- Body of a euro profile lock cylinder. It carries a key plug at one end, a knob spindle at the other and a cam between them. Datum: barrel axis, x = 0 at the cam's middle, key at minus x.
- Lock case: barrel 17 mm, web 10 mm, height 33 mm, ends at x = ±35. An M5 screw crosses the web at x = 0, 19 mm below the axis.
- Plug and spindle: 12.95 mm journals with 14 mm flanges, whose inner faces lie at x = -33.58 and +33.58. The spindle must slide in 2.2 mm and stop on the body. Retaining clips have their outer faces at x = ±4.92.
- Cam: sweeps 14.85 mm radius, 9 mm wide.
- Pin stacks: 2.9 mm thick, upright below the plug, at x = -30.8 to -10.8 in steps of 4. A 2.8 mm ball at x = 20. All are loaded from below and closed with 3.09 mm press-in caps.
- Seen beside polished brass furniture, rained on. 300 N axial pull.
- 100,000 a year.

The lock case wants one outline over the whole length, so I saw the body from extruded C360 brass profile. Only the ends, the holes and the cam gap are then cut, and the outside is polished as it is.

Both bores are 13 mm, giving the journals 0.05 mm of clearance. The key-side recess is 14.2 mm wide and 1.5 mm deep, which with the clip leaves 0.16 mm of end play. On the knob side it is 3.62 mm deep, so the flange meets its floor after 2.2 mm.

The gap is 10 mm wide and its floor lies 15.5 mm below the axis, 0.65 mm clear of the cam. That leaves just 1 mm of brass above the fixing hole, and 0.6 mm at its chamfered mouths: the weakest place in the body.

Seven 3 mm chambers are drilled from the web's underside. The six pin chambers have 1 mm walls between them. At 3 mm they hold the caps by 0.09 mm of interference.

CAD program (CadQuery, mm):

```python
"""Housing."""

import cadquery as cq

BARREL_D, WEB_W, HEIGHT = 17, 10, 33  # DIN 18252 profile
FIXING_D, FIXING_DROP = 5, 19  # DIN 18252 fixing screw, M5
FIXING_MOUTH_D = 5.8
HALF = 35
GAP, GAP_FLOOR = 10, 15.5
WEB_FILLET, EDGE = 0.4, 0.2
RECESS_D = 14.2
BORE_D, RECESS_DEPTH = 13, 1.5
AXIS_Z = HEIGHT - BARREL_D / 2
FACE_PROUD = 0.8
END_PLAY = 0.16  # between flange and clip; the chambers line up in the middle of it
PLUG_POCKET_X = -7.5
DETENT_X = 20
FACE_X = -HALF - FACE_PROUD
SEAT_X = HALF - RECESS_DEPTH + END_PLAY / 2
CODE = (3, 6, 4, 1, 2, 5)
CHAMBER_D, FIRST_PIN, PIN_PITCH = 3, 5, 4
PIN_XS = [FACE_X + FIRST_PIN + k * PIN_PITCH for k in range(len(CODE))]
CHAMBER_XS = [*PIN_XS, DETENT_X]
BLADE_L = 30.4
CLUTCH_STROKE = FACE_X + BLADE_L - PLUG_POCKET_X
PUSH = CLUTCH_STROKE + 0.1
KNOB_RECESS_DEPTH = HALF - SEAT_X + PUSH

web = (
    cq.Workplane("YZ", origin=(-HALF, 0, 0))
    .center(0, (WEB_W / 2 - AXIS_Z) / 2)
    .slot2D(AXIS_Z + WEB_W / 2, WEB_W, 90)
    .extrude(2 * HALF)
)
housing = (
    cq.Workplane("YZ", origin=(-HALF, 0, 0))
    .circle(BARREL_D / 2)
    .extrude(2 * HALF)
    .union(web)
    .edges("|X")
    .edges(cq.selectors.BoxSelector((-HALF, -WEB_W, -BARREL_D / 2), (HALF, WEB_W, -1)))
    .fillet(WEB_FILLET)
    .faces("<X or >X")
    .edges()
    .chamfer(EDGE)
)

for end, depth in (("<X", RECESS_DEPTH), (">X", KNOB_RECESS_DEPTH)):
    housing = (
        housing.faces(end)
        .workplane(origin=(0, 0, 0))
        .cboreHole(BORE_D, RECESS_D, depth, HALF)
    )

gap = cq.Workplane("XY", origin=(0, 0, -GAP_FLOOR)).box(
    GAP, HEIGHT, HEIGHT, centered=(True, True, False)
)
chambers = (
    cq.Workplane("XY")
    .pushPoints([(x, 0) for x in CHAMBER_XS])
    .circle(CHAMBER_D / 2)
    .extrude(-HEIGHT)
)
housing = housing.cut(gap).cut(chambers)

for plane, side in (("ZX", 1), ("XZ", -1)):
    housing = housing.copyWorkplane(
        cq.Workplane(plane, origin=(0, side * WEB_W / 2, -FIXING_DROP))
    ).cskHole(FIXING_D, FIXING_MOUTH_D, 90, WEB_W / 2)

result = housing
```
